We need a cover that encloses two cameras above a work table and also carries them. It is welded at the rear to an upright plate 549 mm wide, its only support, and underneath to a frame of 549 x 617 mm with two light panels. From the top of that frame, the cameras stand 27 to 69 mm high, and their cables bend over at up to 102 mm. A bar welded between the cover's front wall and the rear plate holds the cameras. All that hangs from the rear plate comes to about 9 kg, centred some 310 mm forward, and a person may lean on the front edge with 100 N. Make 150 a year, for a workshop with coolant mist.

Supported only at the rear, the cover is a cantilever, and its side walls do the work of beams. I make it a box with a top, a front and two sides, open at the rear and below where the plate and frame close it.

It is 139 mm high, which leaves about 35 mm over the cable bends. The weight gives 9 x 9.81 x 0.31 = 27 N m, and a lean on the front edge adds 62 N m. Two walls of 139 x 1.52 mm have a section modulus of 9,790 mm³, so the stress stays near 9 MPa. That holds only with both walls welded to the rear plate, so the walls and their bends end flush with the top's rear edge, 617 mm from the front, and butt against the plate. Ended as they are at the front corners, the walls would stop 2 mm short of it and their bends 3 mm, and only the top would touch the plate. Such a gap is wider than the sheet is thick, too wide for a sound weld.

The material is 5052 aluminium, which bends without cracking at an inside radius equal to its thickness and keeps the overhung mass low: the cover weighs about 2.4 kg. One laser-cut blank is folded down on three sides. Below the bends the walls reach to the corners, so these can be welded shut. It is powder coated after welding.

The model, in CadQuery:

```python
"""Hood. z = 0 is the outside of its top, so the top of the frame lies at z = -139; the front is toward -Y."""

import math

import cadquery as cq

SKIN = 1.52
HOOD = (549, 617, 139)
X, Y, Z = cq.Vector(1, 0, 0), cq.Vector(0, 1, 0), cq.Vector(0, 0, 1)


def flange(edge, length, t, height, radius):
    """A flange bent square from a sheet. edge: origin in the middle of the bend's start, on the sheet's outside; x outward, y the way it is bent."""
    out = radius + t
    s = math.sqrt(0.5)
    return (
        cq.Workplane(edge)
        .moveTo(0, 0)
        .threePointArc((out * s, out - out * s), (out, out))
        .lineTo(out, height)
        .lineTo(radius, height)
        .lineTo(radius, out)
        .threePointArc((radius * s, out - radius * s), (0, t))
        .close()
        .extrude(length / 2, both=True)
    )


def edge_at(origin, outward, bent):
    return cq.Plane(origin, outward, outward.cross(bent))


w, d, h = HOOD
wall_z = -(h + 3 * SKIN) / 2  # middle of the walls below the bend

# the top runs on to the rear plate
hood = cq.Workplane("XY").box(w - 4 * SKIN, d - 2 * SKIN, SKIN).translate((0, SKIN, -SKIN / 2))

for way in (X, -X):  # side walls and bends also run on to the rear plate, to be welded to it
    edge = edge_at(way * (w / 2 - 2 * SKIN) + Y * SKIN, way, -Z)
    hood = hood.union(flange(edge, d - 2 * SKIN, SKIN, h, SKIN))
    # below the bend the sides reach to the corner
    wall = cq.Workplane("XY").box(SKIN, d - 2 * SKIN - 1, h - 3 * SKIN)
    hood = hood.union(wall.translate(way * ((w - SKIN) / 2) + Z * wall_z))

front = edge_at(-Y * (d / 2 - 2 * SKIN), -Y, -Z)
hood = hood.union(flange(front, w - 4 * SKIN, SKIN, h, SKIN))
wall = cq.Workplane("XY").box(w, SKIN, h - 3 * SKIN)
hood = hood.union(wall.translate((0, -(d - SKIN) / 2, wall_z)))

result = hood
```
